- Last gear and output shaft of a servo, swinging ±90°.
- Datum: underside of the lower bearing, z up.
- Two ball bearings, bore 6 mm, at z 0 to 3.5 and 16.1 to 19.6. The shaft must slip out by hand.
- Driven 3.4:1 by a 10-tooth pinion, module 0.5, shift +0.4, 11 mm away, teeth at z 8.5 to 13.2. A 14.9 mm wheel turns above it on the same axis.
- Walls 9.2 mm from the axis.
- Lever: 25-tooth servo spline, 5.9 mm, from z 21 upward; M3 screw.
- Sensor fork: head 3.24 x 3.64 mm, 9 mm long overall, tip at z 0.2.
- Fixed stops 95° either side of neutral, from 6.65 mm radius outward and z 13.1 upward.
- Loads: 2.35 N m; 142 N sideways at z 26.6.
- 100,000 a year.

Teeth, spline, stop and fork pocket in one steel piece call for metal injection moulding at this volume. The stop lug fills two tooth spaces and rises above the face, so a hob could not run through. The 16MnCr5 is case-hardened at the teeth, which carry 2,350 / 8.5 = 276 N.

The wheel has 34 teeth, 17.6 mm over the tips, and clears the walls by about 0.4 mm. The lug is 3 mm wide and sits opposite the pinion at neutral, in a sector that never meshes. A pressed 1.5 mm pin there would see about 1,600 MPa at stall.

Both journals are ground to 5.99 mm, so the shaft slips through the bearings. A narrow shoulder at each touches the inner ring only, with 0.1 mm of end float. The fork's pocket opens at the foot and widens by half a degree toward its mouth for the core. A ring pocket and a central core even out the walls for sintering.

The part in FreeCAD (millimetres):

```python
"""Output gear. The underside of its toothed wheel is z = 0, which is z 8.5 in the brief. At neutral the stop lug points along +X."""

import math
import FreeCAD as App
import Part
from FreeCAD import Vector

DRAFT, LEAD_IN = 0.5, 0.3
Z_HIGH_SEAM = 23.6
STAGES = [(9, 48, 0.3), (11, 49, 0.3), (9, 36, 0.4), (10, 34, 0.5)]
PRESSURE_ANGLE = 20
SHIFT = 0.4
BACKLASH = [0.02, 0.02, 0.02, 0.015]  # off each gear of a stage; its centres may close by 0.04
WHEEL_FACE = [1, 1.8, 2.5, 4.2]
Z_WHEEL = [24.8, 26.3, 33.3, 28.6]  # undersides, 0.5 clear of what turns beneath
BORE_CHAMFER = 30
BORE_MOUTH = LEAD_IN * math.tan(math.radians(BORE_CHAMFER))
BEARING_BORE = 6
BEARING_W = 3.5
JOURNAL_PLAY = 0.01
JOURNAL_D = BEARING_BORE - JOURNAL_PLAY
RELIEF_H = 0.2
SHOULDER_D = 6.6
Z_LOW_BEARING, Z_HIGH_BEARING, END_FLOAT, Z_SHAFT_END = Z_HIGH_SEAM - BEARING_W, 36.2, 0.1, 45.5
WEB_POCKET, WEB_POCKET_DEPTH, HUB_CORE_D, Z_HUB_CORE = (3.6, 6.2), 1.8, 2.2, 35.5  # cored for even walls
SPLINE_TEETH, SPLINE_D, SPLINE_ROOT, SPLINE_LAND = 25, 5.9, 5.3, 0.14  # 25T servo spline
SPLINE_L = 4.7
ARM_THREAD, ARM_THREAD_L, TAP_DRILL, TAP_DRILL_L = 3, 6, 2.5, 8  # M3
STOP_W = 3
STOP_H = 3.1
KEY_W, KEY_T, KEY_R, KEY_L, KEY_HEAD = 3.2, 3.6, 0.7, 9, 2
Z_KEY = Z_LOW_BEARING + RELIEF_H


def level(z):
    return Vector(0, 0, z)


def rounded(length, width, radius, z, x=0):
    """A rectangle with round corners, centred on (x, 0) at this height."""
    dx, dy = length / 2 - radius, width / 2 - radius
    corners = [(dx, dy, 0), (-dx, dy, 90), (-dx, -dy, 180), (dx, -dy, 270)]
    arcs = [Part.makeCircle(radius, Vector(x + cx, cy, z), Vector(0, 0, 1), start, start + 90) for cx, cy, start in corners]
    edges = []
    for arc, following in zip(arcs, arcs[1:] + arcs[:1]):
        edges += [arc, Part.makeLine(arc.valueAt(arc.LastParameter), following.valueAt(following.FirstParameter))]
    return Part.Wire(edges)


def drafted(plan, z_from, z_to, angle=DRAFT):
    """The plan, extruded from one height to another and narrowing by the draft."""
    narrowing = abs(z_to - z_from) * math.tan(math.radians(angle))
    return Part.makeLoft([plan(0, z_from), plan(-narrowing, z_to)], True, True)


def polar(radius, angle):
    return Vector(radius * math.cos(angle), radius * math.sin(angle), 0)


class Teeth:
    """Involute teeth, the first one centred on +X."""

    def __init__(self, count, module, shift, backlash):
        self.count, self.module, self.shift, self.backlash = count, module, shift, backlash
        self.pitch_r = count * module / 2
        self.base_r = self.pitch_r * math.cos(math.radians(PRESSURE_ANGLE))
        self.tip_r = self.pitch_r + (1 + shift) * module
        self.root_r = self.pitch_r - (1.25 - shift) * module
        self.foot_r = max(self.base_r, self.root_r + 0.25 * module)

    def half(self, radius):
        """Half the angle that a tooth covers at this radius."""
        angle, local = math.radians(PRESSURE_ANGLE), math.acos(min(self.base_r / radius, 1))
        thickness = self.module * (math.pi / 2 + 2 * self.shift * math.tan(angle)) - self.backlash
        return thickness / (2 * self.pitch_r) + math.tan(angle) - angle - math.tan(local) + local

    def outline(self):
        radii = [self.foot_r + (self.tip_r - self.foot_r) * (k / 4) ** 1.5 for k in range(5)]
        step = 2 * math.pi / self.count
        edges = []
        for at in (k * step for k in range(self.count)):
            rising = [polar(r, at - self.half(r)) for r in radii]
            falling = [polar(r, at + self.half(r)) for r in reversed(radii)]
            following = polar(self.foot_r, at + step - self.half(self.foot_r))
            for flank, middle, end in (
                (rising, polar(self.tip_r, at), falling[0]),
                (falling, polar(self.root_r, at + step / 2), following),
            ):
                curve = Part.BSplineCurve()
                curve.interpolate(flank)
                edges += [curve.toShape(), Part.Arc(flank[-1], middle, end).toShape()]
        return Part.Face(Part.Wire(edges))


WHEELS = [Teeth(wheel, module, -SHIFT, backlash) for (_, wheel, module), backlash in zip(STAGES, BACKLASH)]


def spline_corners():
    """Corners of the spline's serrations."""
    step, tip, root = 2 * math.pi / SPLINE_TEETH, SPLINE_D / 2, SPLINE_ROOT / 2
    crest, foot = SPLINE_LAND / SPLINE_D, step / 2 - SPLINE_LAND / SPLINE_ROOT
    return [polar(r, k * step + off) for k in range(SPLINE_TEETH) for r, off in ((root, -foot), (tip, -crest), (tip, crest), (root, foot))]


def key_plan(more, z):
    return rounded(KEY_W + 2 * more, KEY_T + 2 * more, KEY_R + more, z)


def lug_plan(more, z):
    length = WHEELS[3].tip_r + 0.05
    return rounded(length + 2 * more, STOP_W + 2 * more, 0.4 + more, z, length / 2)


SHAFT_L = Z_SHAFT_END - Z_WHEEL[3]
HIGH_SHOULDER, LOW_SHOULDER, FOOT = Z_HIGH_BEARING - END_FLOAT - Z_WHEEL[3], Z_HIGH_SEAM - Z_WHEEL[3], Z_LOW_BEARING - Z_WHEEL[3]

wheel = WHEELS[3].outline().extrude(level(WHEEL_FACE[3]))
# stop lug, rooted in the sector that never meshes
lug = drafted(lug_plan, 0, WHEEL_FACE[3] + STOP_H)
# a shoulder and a journal for each bearing, and the spline
high_shoulder = Part.makeCone(SHOULDER_D / 2 + 0.07, SHOULDER_D / 2, HIGH_SHOULDER)
low_shoulder = Part.makeCone(SHOULDER_D / 2, SHOULDER_D / 2 + 0.07, -LOW_SHOULDER, level(LOW_SHOULDER))
journal = Part.makeCylinder(JOURNAL_D / 2, SHAFT_L - SPLINE_L - FOOT, level(FOOT))
journal = journal.makeChamfer(LEAD_IN, [e for e in journal.Edges if e.CenterOfMass.z < FOOT + 0.001])
spline = Part.makeCylinder(SPLINE_D / 2 + 0.05, SPLINE_L, level(SHAFT_L - SPLINE_L))
spline = spline.makeChamfer(0.4, [e for e in spline.Edges if e.CenterOfMass.z > SHAFT_L - 0.001])
corners = spline_corners()
spline = spline.common(Part.Face(Part.makePolygon(corners + corners[:1])).extrude(level(SHAFT_L)))
gear = wheel.multiFuse([lug, high_shoulder, low_shoulder, journal, spline]).removeSplitter()

# tapped hole for the arm screw
gear = gear.cut(Part.makeCylinder(ARM_THREAD / 2, ARM_THREAD_L, level(SHAFT_L - ARM_THREAD_L)))
gear = gear.cut(Part.makeCylinder(TAP_DRILL / 2, TAP_DRILL_L, level(SHAFT_L - TAP_DRILL_L)))
gear = gear.cut(Part.makeCone(ARM_THREAD / 2, ARM_THREAD / 2 + 0.2, 0.2, level(SHAFT_L - 0.2)))

# pocket for the potentiometer's key, and the cores of hub and web
floor, opening = Z_KEY + KEY_L - Z_WHEEL[3], (KEY_L - KEY_HEAD) * math.tan(math.radians(DRAFT))
gear = gear.cut(Part.Face(key_plan(0, floor - KEY_HEAD)).extrude(level(KEY_HEAD)))
sections = (FOOT, opening + BORE_MOUTH), (FOOT + LEAD_IN, opening), (floor - KEY_HEAD, 0)
gear = gear.cut(Part.makeLoft([key_plan(more, z) for z, more in sections], True, True))
gear = gear.cut(Part.makeCone(HUB_CORE_D / 2 + 0.1, HUB_CORE_D / 2 - 0.05, Z_HUB_CORE - Z_LOW_BEARING, level(FOOT)))
inner, outer = WEB_POCKET
web_pocket = Part.makeCone(outer, outer - 0.1, WEB_POCKET_DEPTH).cut(Part.makeCone(inner, inner + 0.1, WEB_POCKET_DEPTH))
gear = gear.cut(web_pocket)

result = gear.removeSplitter()
Part.show(result)
```
